- Two of these tie a robot station to a concrete floor, so 240 are needed a year.
- The station offers a vertical steel face with three M8 threads, 35 mm apart in a level row, nominally 110 mm above the floor. The face is flat from 55 mm above the floor upward. Datum: this face and the floor.
- The station is levelled on site, which moves the row up or down by as much as 8 mm.
- Installers drill for two M12 anchors from above, after the station is in place. The floor behind the face is free.
- Load: the robot's 1,100 Nm about a vertical axis, shared by two brackets 880 mm apart: 1.25 kN each, square to the face, if the station's feet give no help.
- Dry packaging hall; fork trucks pass.

An angle of 6 mm S235, laser cut and folded once, meets both faces with no weld. It is 110 mm wide, with a 140 mm upright and an 85 mm foot.

- **Levelling:** three upright slots, 9 mm wide with 20 mm between end centres, let the M8 screws move 10 mm either way. That covers the 8 mm asked.
- **Anchors:** two 14 mm holes stand 64 mm apart and 55 mm from the station's face. This leaves 49 mm to the upright for the drill and socket.
- **Strength:** with the screws 8 mm high, 1.25 kN × 115 mm bends the 110 x 6 mm section at 218 MPa. Yield is 235 MPa, so the margin is small; friction under the feet adds to it. That is a pull, which comes through the screws. A push comes through the face, which bears on the upright from at most 63 mm above the floor: 1.25 kN × 60 mm bends the foot at the anchors, where the two holes leave 82 mm, at no more than 152 MPa.
- **Bend:** 8 mm inside radius, more than the thickness, so the plate folds without cracking.

The part in FreeCAD (millimetres):

```python
"""Floor bracket. Lies on the floor behind the station's steel face, where its anchors are drilled and set from above"""

import FreeCAD as App
import Part
from FreeCAD import Vector
from math import radians, sin

CLEARANCE = {3: 3.4, 4: 4.5, 5: 5.5, 6: 6.6, 8: 9, 10: 11, 12: 13.5, 16: 18}
ANCHOR_W = 110
ANCHOR_H = 140
ANCHOR_L = 85
ANCHOR_T = 6
ANCHOR_BEND = 8
ANCHOR_HOLE, ANCHOR_AT, ANCHOR_PITCH = 14, 55, 64  # its holes for two M12 floor anchors
ANCHOR_SCREWS = (-35, 0, 35)
ANCHOR_SCREW_Z = 110
ANCHOR_TRAVEL = 20


def bent_strip(height, length, thickness, radius, y):
    """The section of a sheet with one bend, standing at y."""
    outer = radius + thickness  # also the bend's centre in x and z

    def point(x, z):
        return Vector(x, y, z)

    def bend(r):
        middle = outer - r * sin(radians(45))
        return Part.Arc(point(outer - r, outer), point(middle, middle), point(outer, outer - r)).toShape()

    edges = [
        Part.makeLine(point(0, height), point(0, outer)),
        bend(outer),
        Part.makeLine(point(outer, 0), point(length, 0)),
        Part.makeLine(point(length, 0), point(length, thickness)),
        Part.makeLine(point(length, thickness), point(outer, thickness)),
        bend(radius),
        Part.makeLine(point(thickness, outer), point(thickness, height)),
        Part.makeLine(point(thickness, height), point(0, height)),
    ]
    return Part.Face(Part.Wire(edges))


def upright_slot(y, z, travel, width, depth):
    """A slot through the upright leg, its travel along z."""
    r = width / 2
    low, high = z - travel / 2, z + travel / 2
    edges = [
        Part.makeLine(Vector(0, y + r, low), Vector(0, y + r, high)),
        Part.Arc(Vector(0, y + r, high), Vector(0, y, high + r), Vector(0, y - r, high)).toShape(),
        Part.makeLine(Vector(0, y - r, high), Vector(0, y - r, low)),
        Part.Arc(Vector(0, y - r, low), Vector(0, y, low - r), Vector(0, y + r, low)).toShape(),
    ]
    return Part.Face(Part.Wire(edges)).extrude(Vector(depth, 0, 0))


section = bent_strip(ANCHOR_H, ANCHOR_L, ANCHOR_T, ANCHOR_BEND, -ANCHOR_W / 2)
bracket = section.extrude(Vector(0, ANCHOR_W, 0))
for k in (-1, 1):
    bracket = bracket.cut(Part.makeCylinder(ANCHOR_HOLE / 2, ANCHOR_T, Vector(ANCHOR_AT, k * ANCHOR_PITCH / 2, 0)))
for y in ANCHOR_SCREWS:
    bracket = bracket.cut(upright_slot(y, ANCHOR_SCREW_Z, ANCHOR_TRAVEL, CLEARANCE[8], ANCHOR_T))

result = bracket
Part.show(result)
```
